This part is the turning output of a flat robot-joint reducer, and also the inner half of its roller bearing. Depths are from the face that meets the driven link.

- Link: eight M5 bolts on a 27 mm circle, the first at 0 degrees, and a 14 mm register up to 4.5 mm long.
- Rollers: 4 mm, crossed at 45 degrees on a 44 mm circle, 9 mm deep. The outer ring's bore is 45 mm.
- Seal: its lip runs on 38 mm, between 1 and 5 mm deep.
- Thin gear cup: its boss seats 13 mm deep. It brings eight M3 screws on 19.5 mm, first at 22.5 degrees; four 2.5 mm dowels on 18 mm, first at 0 degrees, entering 4.2 mm; and an 11 mm centring spigot entering 1.5 mm.
- Loads: 59 N m of shock torque and 55 N m of tilt.
- Gear grease must not reach the link.
- Yearly need: 2,000.

One piece has to be a bearing race, a seal land and a bolted joint on both faces. 100Cr6 suits the race. The flange is turned, drilled and tapped, then its track and the seal's land are hardened and ground. The land is plunge-ground, because spiral tool marks would carry grease past the lip and a soft land would wear into a groove. A 0.9 mm relief at the track's root gives the wheel room to run out.

The rim is 43 mm across at the track and steps down to 38 mm for the seal, 0.7 mm behind it.

Grease is stopped by a solid web, and by the seal where it comes round through the rollers. The link's recess is 5 mm deep and the cup's centring bore 2 mm, which leaves 6 mm between them, or 5.1 mm under the centre hole. No hole goes through.

The M5 threads are 8 mm deep. Where their holes pass the dowel holes, at least 0.7 mm of metal stays between them. The dowel holes are reamed to 2.48 mm, so the pins stay tight here and slide in the cup. An undercut at the floor of the link's recess lets the tool that finishes the 14 mm bore run out.

The model, in CadQuery:

```python
"""Flat 17 output flange."""

import math
import cadquery as cq

EDGE = 0.3  # usual chamfer
DOWEL_PRESS = 0.02  # a pin's hole in an output flange or a filling plug is reamed so much under size
PITCH = {2: 0.4, 2.5: 0.45, 3: 0.5, 4: 0.7, 5: 0.8, 6: 1, 8: 1.25}  # ISO metric coarse
DRILL_POINT, CENTRE_POINT = 140, 120
ROLLER_PLAY = 0.01  # graded rollers take it up to a light preload
RELIEF_W, RELIEF_DEPTH = 0.9, 0.2  # grinding relief at the root of a track
SEAL_ROOM, SEAL_CORNER = 0.7, 0.5  # behind an output seal; radius in the corners of its land and seat

# z = 0 is the outer ring's face; the output lies toward +z
seal_d, seal_z = 38, -4.5
face_z, recess_d, recess_z = 0.5, 14, -4.5  # H7, for the driven link
undercut_d, undercut_w, centre_d = 14.6, 0.9, 3  # relief round the recess's floor; centre hole in it
out_circle, out_count, out_screw, out_thread = 27, 8, 5, 8
track_d, track_z, roller, gap = 44, -8.5, 4, 1  # gap between the rings
boss_z, floor_z, bore_d = -12.5, -14.5, 11
boss_circle, boss_screw, boss_thread = 19.5, 3, 6
dowel_circle, dowel_count, dowel = 18, 4, (2.5, 6)

inner_r = (track_d - gap) / 2
track_depth = (roller + ROLLER_PLAY) / math.sqrt(2)  # from a roller's middle to the root
flank_h = track_depth - gap / 2
root_r = track_d / 2 - track_depth + RELIEF_W / 2
relief_r = track_d / 2 - track_depth - RELIEF_DEPTH
pilot_z = boss_z + 2
shoulder_z = seal_z - SEAL_ROOM
centre_depth = centre_d / 2 / math.tan(math.radians(CENTRE_POINT / 2))


def hole_shape(d, z, end, edge, tapped=False):
    """What spot drill, drill and tap take out of one blind hole, drilled from level z to level end."""
    way = math.copysign(1, end - z)
    depth = abs(end - z)
    drill_d = round(d - PITCH[d], 2) if tapped else d
    drill_depth = depth + (2 * PITCH[d] if tapped else 1)
    point = drill_d / 2 / math.tan(math.radians(DRILL_POINT / 2))
    wall = [(0, 0), (d + 2 * edge, 0), (d, edge)]
    if tapped:
        wall += [(d, depth), (drill_d, depth)]
    wall += [(drill_d, drill_depth), (0, drill_depth + point)]
    return (
        cq.Workplane("XZ")
        .polyline([(w / 2, z + way * s) for w, s in wall])
        .close()
        .revolve(360, (0, 0, 0), (0, 1, 0))
    )


def drill(shape, circle, count, first=0):
    """A circle of like holes. first: angle of the first hole."""
    hole = shape.val()
    return (
        cq.Workplane("XY")
        .polarArray(circle / 2, first, 360, count)
        .eachpoint(lambda place: hole.moved(place), combine=False)
    )


flange = (
    cq.Workplane("XZ")
    # pilot bore
    .moveTo(0, pilot_z)
    .lineTo(bore_d / 2 - 0.5, pilot_z)
    .tangentArcPoint((bore_d / 2, pilot_z - 0.5), relative=False)
    .lineTo(bore_d / 2, boss_z + 0.2)
    .lineTo(bore_d / 2 + 0.2, boss_z)
    # rim, from its back over the track to the seal's land
    .lineTo(inner_r - EDGE, boss_z)
    .lineTo(inner_r, boss_z + EDGE)
    .lineTo(inner_r, track_z - flank_h)
    .lineTo(root_r, track_z - RELIEF_W / 2)
    .lineTo(relief_r, track_z - RELIEF_W / 2)
    .lineTo(relief_r, track_z + RELIEF_W / 2)
    .lineTo(root_r, track_z + RELIEF_W / 2)
    .lineTo(inner_r, track_z + flank_h)
    .lineTo(inner_r, shoulder_z - 0.2)
    .lineTo(inner_r - 0.2, shoulder_z)
    .lineTo(seal_d / 2 + SEAL_CORNER, shoulder_z)
    .tangentArcPoint((seal_d / 2, shoulder_z + SEAL_CORNER), relative=False)
    .lineTo(seal_d / 2, face_z - 0.5)
    .lineTo(seal_d / 2 - 0.5, face_z)
    # recess with its undercut and centre hole
    .lineTo(recess_d / 2 + 0.4, face_z)
    .lineTo(recess_d / 2, face_z - 0.4)
    .lineTo(recess_d / 2, recess_z + undercut_w)
    .lineTo(undercut_d / 2, recess_z + undercut_w)
    .lineTo(undercut_d / 2, recess_z)
    .lineTo(centre_d / 2, recess_z)
    .lineTo(0, recess_z - centre_depth)
    .close()
    .revolve(360, (0, 0, 0), (0, 1, 0))
)

output_threads = hole_shape(out_screw, face_z, face_z - out_thread, round(0.08 * out_screw, 1), tapped=True)
boss_screw_holes = hole_shape(boss_screw, boss_z, boss_z + boss_thread, 0.15, tapped=True)
dowel_holes = hole_shape(dowel[0] - DOWEL_PRESS, boss_z, floor_z + dowel[1] + 0.4, 0.1)

result = (
    flange
    .cut(drill(output_threads, out_circle, out_count))
    .cut(drill(boss_screw_holes, boss_circle, out_count, 180 / out_count))
    .cut(drill(dowel_holes, dowel_circle, dowel_count))
)
```
